- Base of a belt-driven slide that carries a dispensing robot's table through 300 mm. Two per machine, 600 a year.
- Datum: u from the motor's axis along the travel, v from the centre line, w up from the deck.
- Deck: faced seat 102 wide that can be drilled anywhere, except an opening for the motor at u below 41, v within 39.
- Motor hangs below: NEMA 23, pilot 38.1, holes on a 47.14 square.
- Two rails, 12 wide, at v ±28, w 9, from u 27.5 to 426.5, with holes for M3 screws at 25 pitch. Their blocks reach v ±41.5, from w 12 up.
- Idler at u 419; its holder slides along u on a tongue 25.4 wide, down to w 5.2. M4 screws at v ±17.5 hold it at u 437.5, and the anchor of its jack screw at u 451.
- Pulley bracket, with a bearing for the shaft's end: u -29 to -13, v ±27.5, w 9. The motor's two screws at u -23.57 pass through the bed into it, and the shaft centres it.
- End stops at v -35, each on two M4 screws: u 4 and 13, u 441 and 450. Home sensor at v 35, on M3 screws at u 3 and 10; its lead goes down at u -14, v 33.
- An end plate at each end, on M4 screws at v ±45, w 9.5.
- The moving saddle passes at w 17.5 beyond v 43. Base covers end at v ±50.5, w 2.
- Belt pulls up to 340 N on the idler; an end stop takes 1.7 kN.
- Travel must be square to the bridge. Glue drips.

Everything on this bed lines up along u, so an extruded 6063-T6 section does most of the work. It is 112 wide and 501 long. Milling adds rail seats, motor pilot and upright holes in one set-up, which keeps them true to each other.

The rail seats are cut 1 mm deep. One rail lies against its shoulder and sets the direction; the other has 0.3 mm of play, so the two can't fight. A channel 26 wide and 5 deep guides the idler's tongue.

Two soles under the edges bear on the deck, and the middle stands 2 mm clear. Eight M4 screws at v ±38 hold it, with heads sunk to w 7, under the passing blocks. For squareness, one dowel fits a hole and a second, 342 mm away, fits a slot.

The side walls end at w 16.5, 1 mm under the saddle. Their lips reach out to v 56 and overhang the joint with the covers. Their underside rises 2 mm from the edge, at w 12, to the wall, at w 14, so that drips fall from the edge onto the covers. If it were level or fell toward the wall, glue could creep back the 6 mm along it, and run down the wall into the joint. The bed is anodised.

CAD program (CadQuery, mm):

```python
"""Y bed."""

import cadquery as cq

SIDES = (-1, 1)
PITCH = {3: 0.5, 4: 0.7, 5: 0.8, 6: 1, 8: 1.25}  # ISO metric coarse
CLEAR = {3: 3.4, 4: 4.5, 5: 5.5, 6: 6.6, 8: 9}
COUNTERBORE = {3: 6.2, 4: 7.6, 5: 9.5, 6: 11, 8: 14}
HALF = 280
DOWEL_SLIP = 5.03
DOWEL_SLOT = 7
LEAD_DUCT_D = 8
FLOOR = 8
SEAT = 7
CHANNEL = 13
CHANNEL_FLOOR = 3
BED_END = -29.5
MOTOR_HOLES = 47.14
MOTOR_PILOT = 38.1
BRACKET_U = (-29, -13)
BRACKET_CLEAR = 4.8  # ISO 273 coarse holes in the bed, so that the shaft can centre the bracket
RAIL_W = 12
RAIL_PITCH = 25
SADDLE_L = 96
IDLER_PAST = 42
HOLDER_SCREW = 18.5
WING_V = 17.5
ANCHOR_U = 32
OVERRUN = 3
BUFFER_L = 8
SIDE_V = 35
END_STOP = (19, 15.875, 23.812)
END_STOP_SCREWS = (-4.5, 4.5)
SENSOR_GAP, SENSOR_SCREWS, SENSOR_DUCT = 12, (-7, -14), (-14, 33)
Y_LENGTH = 501
Y_BED_PORT = (45, 7.5)
Y_HALF, Y_SOLE, Y_SCREW_SEAT = 50, 2, 1
Y_BED_SCREWS, Y_BED_DOWELS = [(u, s * 38) for u in (55, 170, 285, 425) for s in SIDES], ((70, -38), (412, -38))

# gauge: centre to rail; home: the saddle's distance from the motor
GAUGE, TRAVEL, HOME = 28, 300, 77
IDLER = HOME + TRAVEL + IDLER_PAST
MIDDLE = HOME + TRAVEL / 2
RAIL_COUNT = TRAVEL // RAIL_PITCH + 4
RAIL_HOLES = [(k - (RAIL_COUNT - 1) / 2) * RAIL_PITCH for k in range(RAIL_COUNT)]
RAIL_SCREWS = [(MIDDLE + a * u, s * GAUGE) for s in SIDES for a in SIDES for u in RAIL_HOLES[:RAIL_COUNT // 2:2]]
STOPS = [MIDDLE + s * ((TRAVEL + SADDLE_L + END_STOP[0]) / 2 + BUFFER_L + OVERRUN) for s in SIDES]
STOP_SCREWS = [(u + du, -SIDE_V) for u in STOPS for du in END_STOP_SCREWS]
SENSOR = HOME - SADDLE_L / 2 - SENSOR_GAP

BRACKET_SCREWS = [(-MOTOR_HOLES / 2, s * MOTOR_HOLES / 2) for s in SIDES]
MOTOR_SCREWS = [(MOTOR_HOLES / 2, s * MOTOR_HOLES / 2) for s in SIDES]
BELT_CHANNEL = ((CHANNEL, FLOOR), (CHANNEL, CHANNEL_FLOOR))


def symmetric(*half):
    """A face from the corners (x, y) or (x, y, radius) of its right half."""
    corners = [*half, *[(-c[0], *c[1:]) for c in reversed(half)]]
    points = [c[:2] for c in corners]
    face = cq.Sketch().polygon(points + points[:1])
    for x, y, radius in (c for c in corners if len(c) == 3):
        face = face.vertices(cq.selectors.NearestToPointSelector((x, y, 0))).fillet(radius).reset()
    return face


def block(x0, x1, y0, y1, z0, z1):
    return (
        cq.Workplane("XY", origin=((x0 + x1) / 2, (y0 + y1) / 2, (z0 + z1) / 2))
        .box(abs(x1 - x0), abs(y1 - y0), abs(z1 - z0))
    )


def holes(points, top, d, depth):
    """Cutters for round holes, from top downwards."""
    return cq.Workplane("XY", origin=(0, 0, top)).pushPoints(points).circle(d / 2).extrude(-depth)


def y_bed_section():
    """The lips' underside falls outward, so that glue drips from the edge, clear of the joint with the covers."""
    return symmetric((31, 0), (31, -Y_SOLE, 0.5), (Y_HALF, -Y_SOLE, 0.5), (Y_HALF, 12, 1), (56, 10, 1), (56, 14.5, 1), (42.5, 14.5, 0.5), (42.5, FLOOR, 1.5), *BELT_CHANNEL)


def machine_bed(bed):
    """Seats for rails and pulley bracket, and the holes for motor, tensioner, end stops and sensor"""
    # From shoulder to outer edge; only the master rail lies against its shoulder.
    for s, play in ((-1, 0), (1, 0.3)):
        bed = bed.cut(block(-2 * HALF, 2 * HALF, s * (GAUGE - RAIL_W / 2 - play), s * (GAUGE + 12.8), SEAT, FLOOR))
    sensor_screws = [(SENSOR + u, SIDE_V) for u in SENSOR_SCREWS]
    idler_screws = [(IDLER + u, s * WING_V) for u in (HOLDER_SCREW, ANCHOR_U) for s in SIDES]
    return (
        bed.cut(block(-HALF, BRACKET_U[1] + 1, -GAUGE, GAUGE, SEAT, FLOOR))
        .cut(holes([(0, 0)], FLOOR, MOTOR_PILOT + 0.1, FLOOR))
        .cut(holes(MOTOR_SCREWS, FLOOR, 4, FLOOR))
        .cut(holes(BRACKET_SCREWS, SEAT, BRACKET_CLEAR, SEAT))
        .cut(holes(RAIL_SCREWS + sensor_screws, SEAT, 3, SEAT + Y_SOLE))
        .cut(holes(STOP_SCREWS + idler_screws, FLOOR, 4, FLOOR + Y_SOLE))
    )


def make_y_bed():
    """Its two soles lie on the bare deck, where two dowels set it square to the beam. x is u and y is v, but z counts from 2 mm above the deck: z = w - 2."""
    bed = cq.Workplane("YZ", origin=(BED_END, 0, 0)).placeSketch(y_bed_section()).extrude(Y_LENGTH)
    bed = machine_bed(bed)
    dowel_slot = (
        cq.Workplane("XY", origin=(0, 0, -Y_SOLE))
        .pushPoints(Y_BED_DOWELS[1:])
        .slot2D(DOWEL_SLOT, DOWEL_SLIP + 0.03)
        .extrude(SEAT + Y_SOLE)
    )
    bed = (
        bed.cut(holes(Y_BED_SCREWS, FLOOR + 1, CLEAR[4], FLOOR + 1 + Y_SOLE))
        .cut(holes(Y_BED_SCREWS, FLOOR + 1, COUNTERBORE[4], FLOOR + 1 - Y_SCREW_SEAT))
        .cut(holes(Y_BED_DOWELS[:1], SEAT, DOWEL_SLIP, SEAT + Y_SOLE))
        .cut(dowel_slot)
        .cut(holes([SENSOR_DUCT], SEAT, LEAD_DUCT_D, SEAT + Y_SOLE))
    )
    # Blind threads, with the core hole two pitches deeper.
    ports = [(s * Y_BED_PORT[0], Y_BED_PORT[1]) for s in SIDES]
    for u, way in ((BED_END, 1), (BED_END + Y_LENGTH, -1)):
        for d, depth in ((4, 9.5), (4 - PITCH[4], 9.5 + 2 * PITCH[4])):
            bed = bed.cut(cq.Workplane("YZ", origin=(u, 0, 0)).pushPoints(ports).circle(d / 2).extrude(way * depth))
    return bed


result = make_y_bed()
```
